- This hub joins a motor's magnet rotor to the sun gear's shank in a robot joint. It passes 6.5 N m at the peak and turns at up to 4,400 rpm.
- Datum: the rear face of the rear bearing's inner ring; plus is rearward.
- Shank: round, 15 mm, from 0 to 2.5; hexagon, 12.9 mm across flats, to 7.6, bonded in with retaining compound; the circlip's front face at 7.7, 20.8 mm over its eyes; shank end at 9.8.
- Inner ring: 15 x 17.9 mm. The outer ring and its carrier, 28 mm outside, stand still and end at 0.
- Magnet rotor: 47 mm bore, from -7.2 to 9.8. An encoder ring of the same bore follows, to 11.2.
- A second encoder disc, 29 mm in diameter, turns slowly on the same axis from 10.2 to 11.2 and mustn't be touched.
- Needed: 36,000 a year.

Torque enters at the magnets' bore and leaves by the hexagon, so the hub is a short, thick disc. I turn it from 7075-T6 and broach the hexagon. It is 13 mm across flats, and retaining compound fills the 0.05 mm left on each flat. Over six half flats of 3.72 x 4.9 mm, with the pressure rising to the corners, 6.5 N m gives about 48 MPa.

The round 15 mm bore in front centres the hub; the hexagon only drives. A 17 mm collar, 0.6 mm high, bears on the inner ring alone and keeps the disc off the standing carrier.

The magnets reach forward over that carrier, so only 9.2 mm of their length is bonded. That is enough: 6.5 N m over that band shears the adhesive at 0.2 MPa.

Two recesses are turned in the rear: 21.3 mm for the circlip, and 30 mm for the slow disc, which leaves 0.5 mm round it and 0.4 mm under it.

The part in CadQuery (millimetres):

```python
"""Large rotor hub. The hexagon takes the peak torque at about 48 MPa.
The origin lies on the joint's output face, with the rear toward -Z: the brief's datum is at z = -42.5."""

import math

import cadquery as cq

MID_WALL = 1.5
ENCODER_GAP = 1.3
DISC_THICK = 1
SLIP = 0.04
HUB_PILOT, CLIP_LAND = 2.5, 1.1  # the round part of the shank that centres the rotor hub; the shank's end beyond its circlip

nose = 6  # how far the output hub stands out of the housing
roller = (50, 66, 8)  # crossed roller bearing: bore, outside, width
retainer = (2.5, 57.5, 3)  # its threaded ring: length, bore, holes for the pin socket
gear = (63, 57, 15, 3)  # ring gear: outside, pitch diameter, length; face width of the first stage
stator = (75, 57, 21, 2)  # outside, bore, length, end winding
rotor = 47  # the magnet rotor's bore
bearing = ("6802", 15, 24, 5)  # rotor bearings: name, bore, outside, width
shank = (13, 13, 12.4, 1, 20.8)  # the sun's, through both rotor bearings: its hexagon across flats; its DIN 471 circlip's size, groove, thickness and width over the eyes
lip = 1  # in front of the rotor bearings, round the sun's collar
tracks = (9.44, 13.04)  # radii of the nonius and the master track on the output's encoder disc

roller_at = nose + retainer[0]
gear_at = roller_at + roller[2]
wall_at = gear_at + gear[2]
stator_at = wall_at + MID_WALL + 0.3
bearing_at = wall_at + lip
bearing_end = bearing_at + 2 * bearing[3]
board_at = stator_at + stator[2] + 0.7
encoder_at = board_at - ENCODER_GAP  # the faces of both encoder rings
disc = round(2 * tracks[1] + 2.7)  # the output's encoder disc
recess_at = encoder_at - DISC_THICK - 0.4  # the floor of the rotor hub's recess for that disc
clip_at = recess_at - shank[3] - CLIP_LAND  # the face that the circlip bears on

lead = 0.2
collar = 0.6

# The rotor's seat, and the collar that bears on the rotor bearing
hub = (
    cq.Workplane("XY", origin=(0, 0, -encoder_at))
    .circle((rotor - SLIP) / 2)
    .extrude(encoder_at - bearing_end - collar)
    .edges("%CIRCLE")
    .chamfer(lead)
    .faces(">Z")
    .workplane()
    .circle((bearing[1] + 2) / 2)
    .extrude(collar)
)

# The pilot bore, with a lead-in on both edges of the collar's face
hub = (
    hub.faces(">Z")
    .workplane()
    .hole(bearing[1], HUB_PILOT + 0.2)
    .faces(">Z")
    .edges()
    .chamfer(lead)
)

# The output's encoder disc turns in a recess in its rear, and the circlip lies in a deeper one.
hub = (
    hub.faces("<Z")
    .workplane()
    .circle((disc + 1) / 2)
    .cutBlind(-(encoder_at - recess_at))
    .faces("<Z")
    .workplane()
    .circle((shank[4] + 0.5) / 2)
    .cutBlind(-(encoder_at - clip_at))
)

# A hexagon is broached through its bore.
hexagon = (
    cq.Workplane("XY", origin=(0, 0, -clip_at))
    .polygon(6, shank[0] / math.cos(math.pi / 6))
    .extrude(clip_at - bearing_end - HUB_PILOT - 0.2)
)

result = hub.cut(hexagon)
```
